Two plastic bumpers stand at the rear left corner of a tape library's picker. This post carries them, one per picker.

Datum: the post's middle on its seat; x to the right, y to the rear, z up.

- Seat: flat, from x −4.4 to +9 mm and back to y 20 mm. It has a pilot hole for a 2.2 mm screw at (0, 12) and a locating hole, 2.1 mm wide and right through the 2 mm wall, at (0, 7.5).
- Bumpers: 4.8 mm across, 10 mm high, bored 2.4 mm from below. They stand at (0, −3.4) and (0, 3.8), with their tops at z 26, and must be the post's highest points.
- A knock from the side must not tear them off.
- A steel flag slides past at x = 8.0, from z 3.8 to 22. A circuit board ends at y = −11.5.
- People will lift the picker by this post: 5 N at its top, any way.

Everything here can be drawn upward off the seat, so the post is one PC moulding parted at its foot.

A hollow core with 2 mm walls rises to 16 mm and carries the bumpers on two hexagonal pegs, 2.6 mm over the corners. The corners crush in the 2.4 mm bores and hold without a screw. Four columns stand round the bumpers with 0.2 mm of gap at the bumpers' foot and 0.4 mm near the top, and end at 25 mm, so they take side knocks while the bumpers stay 1 mm higher.

The foot is 2 mm thick and runs back to the screw; a 2 mm peg stops the post from turning. Lifting with 5 N is worst at the front bumper's top, slanting up and back. That point lies 26 mm above the foot's rear edge and 18.9 mm ahead of it, so the lever is 32.1 mm and the moment 161 N mm. Tipped over that edge, 3.5 mm behind the screw, the post pulls the screw with 46 N. Tapered gussets stiffen the core, and the one on the right stays about 0.6 mm clear of the flag.

CAD program (build123d, mm):

```python
"""Corner post."""

import math
from build123d import *

DRAFT = 0.6
LEAD_IN = 0.3
CLEAR_D = 2.4
POST_CORE_H, POST_H, COLUMN_D = 16, 25, 3.9
COLUMNS = [(x, y) for x in (-4.4, 4.4) for y in (-3.8, 3.8)]
BUMPERS = [(0, -3.4), (0, 3.8)]
BUMPER_BORE = 2.4
PEG_CRUSH = 0.2
POST_SCREW_Y, POST_PEG_Y, POST_FOOT_L, POST_FOOT_T = 12, 7.5, 15.5, 2
ADD, CUT = Mode.ADD, Mode.SUBTRACT


def level(axis, at):
    return {"X": Plane.YZ.offset(at), "Y": Plane.XZ.offset(-at), "Z": Plane.XY.offset(at)}[axis]


def pull(face, start, end, mode=ADD, axis="Z", draft=DRAFT):
    """Extrudes a sketch from one level to another; draft narrows it toward the end."""
    if not draft:
        return extrude(level(axis, start) * face, amount=(start - end) if axis == "Y" else (end - start), mode=mode)
    narrowed = Face(face.face().outer_wire().offset_2d(-abs(end - start) * math.tan(math.radians(draft)), Kind.INTERSECTION))
    return loft([level(axis, start) * face, level(axis, end) * narrowed], ruled=True, mode=mode)


def outline(points, r=0):
    turning = sum(a[0] * b[1] - a[1] * b[0] for a, b in zip(points, [*points[1:], points[0]]))
    with BuildSketch() as sketch:
        Polygon(*(points if turning > 0 else points[::-1]), align=None)
        if r:
            fillet(sketch.vertices(), r)
    return sketch.sketch


def corners(u, v):
    return [(u[0], v[0]), (u[1], v[0]), (u[1], v[1]), (u[0], v[1])]


def about(middle, width):
    return middle - width / 2, middle + width / 2


def prism(points, start, end, mode=ADD, axis="Z", draft=DRAFT, r=0):
    return pull(outline(points, r), start, end, mode, axis, draft)


def block(u, v, start, end, mode=ADD, axis="Z", draft=DRAFT, r=0):
    return prism(corners(u, v), start, end, mode, axis, draft, r)


def turned(places, profile, mode=ADD, axis="Z"):
    """Revolves a profile of (radius, level) about each place."""
    way = -1 if axis == "Y" else 1
    points = [(r, way * h) for r, h in [(0, profile[0][1]), *profile, (0, profile[-1][1])]]
    solid = revolve(Plane.XZ * outline(points), Axis.Z, mode=Mode.PRIVATE)
    return add([level(axis, 0) * Pos(*place) * solid for place in places], mode=mode)


def bosses(places, d, start, end, mode=ADD, axis="Z", draft=DRAFT, lead=0):
    tip = d / 2 - abs(end - start) * math.tan(math.radians(draft))
    nose = [(tip, end - math.copysign(lead, end - start)), (tip - lead, end)] if lead else [(tip, end)]
    return turned(places, [(d / 2, start), *nose], mode, axis)


def holes(places, d, start, end, axis="Z", lead=LEAD_IN):
    """Straight holes with a lead-in at the start."""
    mouth = [(d / 2 + lead, start), (d / 2, start + math.copysign(lead, end - start))] if lead else [(d / 2, start)]
    return turned(places, [*mouth, (d / 2, end)], CUT, axis)


with BuildPart() as post:
    block(about(0, 8.4), about(0, 10.6), 0, POST_CORE_H)
    block(about(0, 4.4), about(0, 6.6), 0, POST_CORE_H - 2, CUT, r=0.8)
    # hexagonal pegs, whose corners crush in the bumpers
    with BuildSketch(level("Z", POST_CORE_H)), Locations(*BUMPERS):
        RegularPolygon((BUMPER_BORE + PEG_CRUSH) / 2, 6)
    pegs = extrude(amount=3, mode=Mode.PRIVATE)
    add([peg.chamfer(LEAD_IN, None, peg.edges().group_by(Axis.Z)[-1]) for peg in pegs.solids()])
    # foot and gussets
    block(about(0, 8.8), (4, POST_FOOT_L), 0, POST_FOOT_T, r=0.5)
    for x in (-3.4, 3.4):
        loft([outline(corners(about(x, 1.7), (4.5, POST_FOOT_L))), Pos(Z=POST_CORE_H - 4) * outline(corners(about(x, 1.3), (4.5, 7)))], ruled=True)
    for x in (0.8, 4.6):
        loft([outline(corners(about(x, 1.6), (-8, -4.5))), Pos(Z=POST_CORE_H - 1) * outline(corners(about(x, 1.2), (-6, -4.5)))], ruled=True)
    loft([outline(corners((5, 7.6), about(4, 1.8))), Pos(Z=POST_H - 3) * outline(corners((5, 6.5), about(4, 1.2)))], ruled=True)
    bosses(COLUMNS, COLUMN_D, 0, POST_H, lead=0.6)
    bosses([(0, POST_PEG_Y)], 2, 0, -1.8, lead=LEAD_IN)
    holes([(0, POST_SCREW_Y)], CLEAR_D, POST_FOOT_T, 0, lead=0)

result = post.part
```
